Two of these couple a sliding crosshead to the levers of a gripper's fingers; with spares aside, that makes four a year. Each lever's pin sits 27 mm from the finger shaft and swings from 42 to 132 degrees, measured upward from straight ahead. The crosshead's pin slides on a line 22 mm above the shaft, and has room only from 1 to 41 mm behind it. At both pins the part turns on a fixed stainless sleeve, 7.94 mm in diameter and 6 mm long, between a flat face and a screw head. The crosshead pushes 600 N, shared by two. Everything runs in open water without grease.

The crosshead's room settles the length. At 22 mm between eyes, its pin runs from 1.6 to 40.0 mm behind the shaft. At 20 mm it would pass 0.5 mm ahead of the shaft when shut, and at 25 mm it would end 43 mm behind.

Phosphor bronze runs on stainless steel in water without grease, so the link is its own bearing and needs no bushes. It is laser-cut from 5 mm plate, and both eyes are reamed to 8 mm. Each sleeve is 6 mm long, which leaves 0.5 mm of side play at each face.

Half of 600 N on an 8 x 5 mm eye is 7.5 MPa. The outline is a plain slot shape 13 mm wide, with 2.5 mm of metal beside each eye: 300 N over 25 mm² is 12 MPa. Tumbling takes off the cut edges.

The part in build123d (millimetres):

```python
"""Link."""

from build123d import *

LINK_L = 22
LINK_W = 13
LINK_T = 5
PIN_D = 8
LEAD_IN = 0.3
PORT, STARBOARD, AFT, AHEAD, UP, DOWN = (Vector(*v) for v in ((1, 0, 0), (-1, 0, 0), (0, 1, 0), (0, -1, 0), (0, 0, 1), (0, 0, -1)))


def on(origin, z=UP, x=None):
    return Location(Plane(origin=origin, x_dir=x, z_dir=z))


def hole(at, along, d, depth, **finish):
    """A drilled hole, full size to its depth; finish: tap, tap_depth, pitch, ream, countersink."""
    return dict(at=tuple(at), along=tuple(along), d=d, depth=depth, **finish)


def reamed(at, along, size, depth):
    return hole(at, along, size - 0.2, depth + 1, ream=size, countersink=size + 2 * LEAD_IN)


def drill(holes):
    """Cuts the holes, each with its drill point, and its thread at the major diameter."""
    cutters = []
    for h in holes:
        r, depth = h.get("ream", h["d"]) / 2, h["depth"]
        mouth = [(r, 0)]
        if "tap" in h:
            mouth = [(h["tap"] / 2, 0), (h["tap"] / 2, h["tap_depth"]), (r, h["tap_depth"])]
        if "countersink" in h:
            mouth = [(h["countersink"] / 2, 0), (r, h["countersink"] / 2 - r)]
        section = Wire.make_polygon([(u, 0, z) for u, z in [(0, 0), *mouth, (r, depth), (0, depth + 0.6 * r)]])
        cutters.append(Solid.revolve(Face(section), 360, Axis.Z).moved(on(h["at"], h["along"])))
    add(cutters, mode=Mode.SUBTRACT)


LINK_HOLES = [reamed((x, 0, LINK_T), DOWN, PIN_D, LINK_T + 1) for x in (0, LINK_L)]

with BuildPart() as part:
    with BuildSketch():
        SlotCenterPoint((LINK_L / 2, 0), (LINK_L, 0), LINK_W)
    extrude(amount=LINK_T)
    drill(LINK_HOLES)

result = part.part
```
